Please design the thumb piece for the release of a plug-in power supply. It sits on the flat end of a spring-steel strip and must never slip off.

Take the strip's mid-plane and centre line as datum, and measure outward from the point where the thumb piece may begin. The strip is 12 mm wide and 0.76 thick, ends at 16.5 mm with 2 mm corner radii, and has 3 mm holes at 5 and 12 mm.

A thumb presses square on one face with up to 20 N. On the other side a mains plug may stand 1.7 mm from the mid-plane, and the piece must clear it at rest. It may reach 25 mm outward. Technicians should spot it at once on a crowded rack, and feel it without looking. Air leaving beside it can reach 70 °C. Any plastic must be flame-retardant. We need 100,000 a year.

Moulding the grip straight onto the strip leaves nothing to assemble or work loose. The plastic flows through both holes and joins the two faces, so the grip can't slide off. PC-ABS V0 is flame-retardant and stands 70 °C air; green makes it easy to spot.

The body is 20 x 16 x 2.8 mm. That puts 1.0 mm of plastic on each face of the steel, 2 mm along its edges and 3.5 mm beyond its end. Half the thickness is 1.4 mm, so 0.3 mm stays free to the plug.

Four curved ribs on the thumb's face, 1.2 mm wide and 0.4 high, can be felt and keep the thumb from sliding. The sides taper by 2 degrees from the middle, to leave a mould parted there. Outer corners have 2.5 mm radii and the edges 0.6, for the thumb's sake.

CAD program (FreeCAD, mm):

```python
"""Latch grip. It begins at x = 0 and runs outward along -x, with the thumb's face up.

GRIP_X, TONGUE_TIP and KEY_HOLES are counted from the power supply's front, 8 mm further in.
"""

import math

import FreeCAD as App
import Part
from FreeCAD import Vector

T = 0.76  # sheet
TONGUE_W, TONGUE_TIP = 12, -24.5
GRIP_X, GRIP_L, GRIP_W, GRIP_T = -8, 20, 16, 2.8  # clears the mains plug at rest; the plug then blocks the stroke
RIB_RADII, RIB_W, RIB_H = (7, 10.5, 14, 17.5), 1.2, 0.4
KEY_HOLES, KEY_D = (-13, -20), 3  # the grip flows through them


def make_tongue():
    """The latch spring's tongue in the grip's frame, running out past the grip's mouth."""
    tip = TONGUE_TIP - GRIP_X
    keys = [
        Part.makeCylinder(KEY_D / 2, 2 * T, Vector(x - GRIP_X, 0, -T))
        for x in KEY_HOLES
    ]
    tongue = Part.makeBox(1 - tip, TONGUE_W, T, Vector(tip, -TONGUE_W / 2, -T / 2))
    corners = [
        e for e in tongue.Edges
        if e.BoundBox.XMax < tip + 0.1 and e.BoundBox.ZLength > T / 2
    ]
    return tongue.makeFillet(2, corners).cut(keys)


def make_outline(inset, z):
    """The grip's outline at height z, drawn in by inset, with its outer corners rounded."""
    corner_r = 2.5
    cx, cy = -GRIP_L + corner_r, GRIP_W / 2 - corner_r
    left, right, side = -GRIP_L + inset, -inset, GRIP_W / 2 - inset
    r = corner_r - inset
    up = Vector(0, 0, 1)
    return Part.Wire([
        Part.makeLine(Vector(cx, -side, z), Vector(right, -side, z)),
        Part.makeLine(Vector(right, -side, z), Vector(right, side, z)),
        Part.makeLine(Vector(right, side, z), Vector(cx, side, z)),
        Part.makeCircle(r, Vector(cx, cy, z), up, 90, 180),
        Part.makeLine(Vector(left, cy, z), Vector(left, -cy, z)),
        Part.makeCircle(r, Vector(cx, -cy, z), up, 180, 270),
    ])


draft = GRIP_T / 2 * math.tan(math.radians(2))
grip = Part.makeLoft([make_outline(0, 0), make_outline(draft, GRIP_T / 2)], True, True)
grip = grip.makeFillet(0.6, [e for e in grip.Edges if e.BoundBox.ZMin > GRIP_T / 2 - 0.1])
grip = grip.fuse(grip.mirror(Vector(0, 0, 0), Vector(0, 0, 1)))

# curved thumb ribs
rib_area = Part.makeBox(
    GRIP_L - 1.5, GRIP_W - 5, RIB_H, Vector(-GRIP_L, -(GRIP_W - 5) / 2, GRIP_T / 2)
)
rib_centre = Vector(2, 0, GRIP_T / 2)
ribs = []
for r in RIB_RADII:
    rib = Part.makeCylinder(r + RIB_W / 2, RIB_H, rib_centre).cut(
        Part.makeCylinder(r - RIB_W / 2, RIB_H, rib_centre)
    )
    ribs.append(rib.common(rib_area))
grip = grip.multiFuse(ribs)

result = grip.cut(make_tongue()).removeSplitter()
Part.show(result)
```
